A safety switch sits beside a saw's wheel door, just past the door's edge. The door needs something to carry the switch's tongue out to it.

Take the tongue's centre as datum, x away from the door. The door's edge is at x = -12.5. Its face is 2 mm steel sheet, flat from 4 mm inside that edge. The tongue's foot is 12 x 24, long side up and down, with two M4 threads 7 above and below the datum. The foot's back, where the screws enter, lies level with the door's outer face. The switch's body ends at x = 12.5, and nothing should stick out past it. Pulling the tongue out takes up to 30 N. The door is opened by hand, and fingers pass close by. One per saw, 150 a year.

All this takes is a small flat plate, laser-cut from the same 2 mm DC01 as the door. It is spot-welded to the door's face and powder-coated with it.

The plate is 49 x 26 mm. It reaches 11 mm past the tongue's centre, inside the line of the switch's body. The other way it laps 25.5 mm onto the door. About 21 mm of that lies on the flat sheet, clear of the bend, which leaves good room for the welds.

The tongue pulls 16.5 mm beyond the flat sheet: 30 x 16.5 / (26 x 2² / 6) = 29 N/mm². The tab stays flat, and the tongue keeps meeting its slot.

Two 4.5 mm holes take the M4 screws, with a little play to line the tongue up with the switch. Corners are rounded to 2 mm. The piece is small enough to tumble before welding, which takes the sharp edge off where fingers pass.

The model, in CadQuery:

```python
"""Switch tab."""

import cadquery as cq

SHEET = 2
CLEAR = {4: 4.5, 5: 5.5, 6: 6.6, 8: 9, 10: 11, 12: 13.5, 16: 17.5, 20: 22}  # clearance holes

tab = (
    cq.Workplane("XY")
    .box(49, 26, SHEET, centered=(False, True, False))
    .translate((-38, 0, 0))
    .edges("|Z")
    .fillet(2)
)
tab = tab.cut(
    cq.Workplane("XY")
    .pushPoints([(0, -7), (0, 7)])
    .circle(CLEAR[4] / 2)
    .extrude(SHEET)
)

result = tab
```
